- An armour blade on the outside of a figure's hip. It continues the thigh's cover upward and ends beside the waist, at most 250 mm above the datum.
- Datum: a screw point in the thigh's cover; x outward, y back, z up the thigh.
- There the thigh offers a 22 mm boss that faces backward, 8 mm in front of the datum, for a 4.2 mm tapping screw.
- The thigh cover's top edge is at z = 8 and bulges to x = 12, and to 13.5 on the raised ridge that runs on from the blade.
- A steel pelvis edge at (−32, 12, 72) has an M3 thread. It faces outward and 22° down.
- A black hip cover lies beneath. It reaches x = −16 at z = 0, −24 at z = 62 and −38 at z = 100. Round the steel edge it is cut away, at least 14 mm above and below the thread.
- No joint moves here; the load is its own weight and visitors' hands.
- Printing chamber 300 mm long; 60 a year.

This is a shell with a look to keep and little to carry. It is PA12, sintered, sanded and painted, with a 3 mm wall. At 238 mm high, lug included, it fits the chamber in one piece.

An outer facet, flat across, runs between two creases, and from each a facet turns in at 45° toward the body. The folds stiffen the wall without ribs. The creases are rounded to about 22 mm.

Two screws hold it. Below, a 10 mm thick lug lies against the thigh's boss and takes the tapping screw from behind. Higher up, an 11 mm boss runs from the steel edge out to the shell along the thread's own direction. It is counterbored from outside, so a long driver reaches the M3 screw once the blade is on. With one fixing low and one 72 mm above it, the blade can't swing about either.

CAD program (CadQuery, mm):

```python
"""Hip blade left. Drawn from the knee, with the brief's axes; the brief's datum is BLADE_PIN, at (66, 0, 292)."""

import math
import cadquery as cq

WAIST_X, WAIST_Y, WAIST_Z = -42, -10, 1120  # centre of the waist's universal joint
PELVIS_TILT = 10
KNEE = (107, 22, 568)
ANKLE = (196, 55, 151)
THIGH_SPLAY = -0.3  # of the thigh shell, outward from the leg post
BLADE_LEAN = 2.5  # the hip blade leans in toward the waist
WALL = 3
FAR = 400  # past any piece
BOSS_D, BOSS_SEAT = 11, 3  # screw bosses inside the shells
BLADE_HINGE, BLADE_BACK = (76, 0, 304), 52
BLADE = [(-6, 1, -14, 14), (70, 10, -18, 20), (145, 10, -20, 22), (226, 1, -15, 15)]  # z, outer x, and y of the creases where the front and rear facets turn in
BLADE_FRONT = [(30, 2), (-3, 2), (-35, 93), (-15, 145, 200), (-8, 212), (-4, 219), (30, 219)]
BLADE_FACET, BLADE_CREASE_R = 60, 22
CLEAR = {3: 3.4, 4: 4.5}  # ISO 273, medium
CAP_HEAD = {3: 5.5}  # ISO 4762
FLANGE_T, HIP_FLANGE = 8, 60
BRIDGE_Z = -163
BRIDGE_T = 10


def corners(points):
    """For each corner of an outline: where it starts, the middle of its arc (None if sharp), and where it ends."""
    for before, here, after in zip(points[-1:] + points[:-1], points, points[1:] + points[:1]):
        tip = cq.Vector(*here[:2])
        if len(here) < 3:
            yield tip, None, tip
            continue
        a = (cq.Vector(*before[:2]) - tip).normalized()
        b = (cq.Vector(*after[:2]) - tip).normalized()
        half = a.getAngle(b) / 2
        leg = here[2] / math.tan(half)
        yield tip + a * leg, tip + (a + b).normalized() * (leg * (1 - math.sin(half)) / math.cos(half)), tip + b * leg


def outline(workplane, points):
    turns = list(corners(points))
    sketch = workplane.moveTo(turns[0][0].x, turns[0][0].y)
    for i, (start, middle, end) in enumerate(turns):
        if i > 0:
            sketch = sketch.lineTo(start.x, start.y)
        if middle is not None:
            sketch = sketch.threePointArc((middle.x, middle.y), (end.x, end.y))
    return sketch.close()


def slab(points, start=-FAR, end=FAR):
    """An outline on the XZ plane, extruded along its normal, which points to the front."""
    return outline(cq.Workplane("XZ", origin=(0, -start, 0)), points).extrude(end - start)


def rod(at, along, d, length, start=0):
    along = cq.Vector(along).normalized()
    return cq.Solid.makeCylinder(d / 2, length - start, cq.Vector(at) + along * start, along)


def mitres(ring):
    """At each point of a closed ring, the inward step that moves both of its edges in by one."""
    pairs = list(zip(ring, ring[1:] + ring[:1]))
    sense = math.copysign(1, sum(a.x * b.y - a.y * b.x for a, b in pairs))
    normals = [cq.Vector(a.y - b.y, b.x - a.x).normalized() * sense for a, b in pairs]
    return [(a + b) * (1 / (1 + a.dot(b))) for a, b in zip(normals[-1:] + normals[:-1], normals)]


def grown(points, by):
    steps = mitres([cq.Vector(*p[:2]) for p in points])
    return [(p[0] - step.x * by, p[1] - step.y * by, *p[2:]) for p, step in zip(points, steps)]


def aimed(origin, along):
    """A place whose z runs along a direction, with x kept as near to +x as it can be."""
    z = along.normalized()
    return cq.Location(cq.Plane(origin, cq.Vector(1, 0, 0) - z * z.x, z))


def point(place, *at):
    return cq.Vector(*(place * cq.Location(at)).toTuple()[0])


def way(place, *along):
    return point(place, *along) - point(place, 0, 0, 0)


def post_at(place, z):
    """Where the leg post's axis crosses the level z of a place, in that place's coordinates."""
    a, b = (point(place.inverse, *p) for p in (ANKLE, KNEE))
    return a + (b - a) * ((z - a.z) / (b.z - a.z))


PELVIS = cq.Location((WAIST_X, WAIST_Y, WAIST_Z), (0, 1, 0), PELVIS_TILT)
LEG = aimed(KNEE, cq.Vector(KNEE) - cq.Vector(ANKLE))
UPPER_LEG = LEG * cq.Location((0, 0, 0), (0, 1, 0), THIGH_SPLAY)
HIP_AT = post_at(PELVIS, BRIDGE_Z - BRIDGE_T - FLANGE_T)
FRONT = (0, -1, 0)

BLADE_PIN = (BLADE_HINGE[0] - 10, 0, BLADE_HINGE[2] - 12)  # the screw that clamps a blade's lug
BLADE_LUG = (-8, 2)


def blade_body(wall=0):
    rings = [(z, [(x - BLADE_FACET, front - BLADE_FACET), (x, front, BLADE_CREASE_R - wall), (x, rear, BLADE_CREASE_R - wall), (x - BLADE_FACET, rear + BLADE_FACET)])
             for z, x, front, rear in BLADE]
    return cq.Solid.makeLoft([outline(cq.Workplane("XY", origin=(0, 0, z)), grown(ring, -wall)).val() for z, ring in rings])


BRIDGE_END = HIP_AT.x + HIP_FLANGE / 2
BLADE_SEAT = (BRIDGE_END, HIP_AT.y + 11, BRIDGE_Z - BRIDGE_T / 2)

lean = cq.Location(BLADE_HINGE, (0, 1, 0), -BLADE_LEAN)
pelvis = UPPER_LEG.inverse * PELVIS
x, _, z = BLADE_PIN
within = blade_body(1).moved(lean)

blade = (
    cq.Workplane(obj=blade_body().moved(lean))
    .cut(blade_body(WALL).moved(lean))
    .intersect(slab(BLADE_FRONT, -BLADE_BACK).val().moved(lean))
)

lug_root = slab([(x - 7, z + 18), (x + 30, z + 18), (x + 30, z + 70), (x - 2, z + 70)], -BLADE_LUG[1], -BLADE_LUG[0])
lug = slab([(x - 7, z - 7, 5), (x + 5.5, z - 7, 6), (x + 7, z + 20), (x - 7, z + 20)], -BLADE_LUG[1], -BLADE_LUG[0])
blade = blade.union(lug_root.intersect(within)).union(lug).cut(rod(BLADE_PIN, FRONT, CLEAR[4], 20, -20))

# Boss from the frame out to the shell, counterbored from outside for its screw
at, out = point(pelvis, *BLADE_SEAT), way(pelvis, 1, 0, 0)
blade = (
    blade.union(cq.Workplane(obj=rod(at, out, BOSS_D, 120)).intersect(within))
    .cut(rod(at, out, CAP_HEAD[3] + 0.9, 130, BOSS_SEAT))
    .cut(rod(at, out, CLEAR[3], BOSS_SEAT + 1, -1))
)

result = blade
```
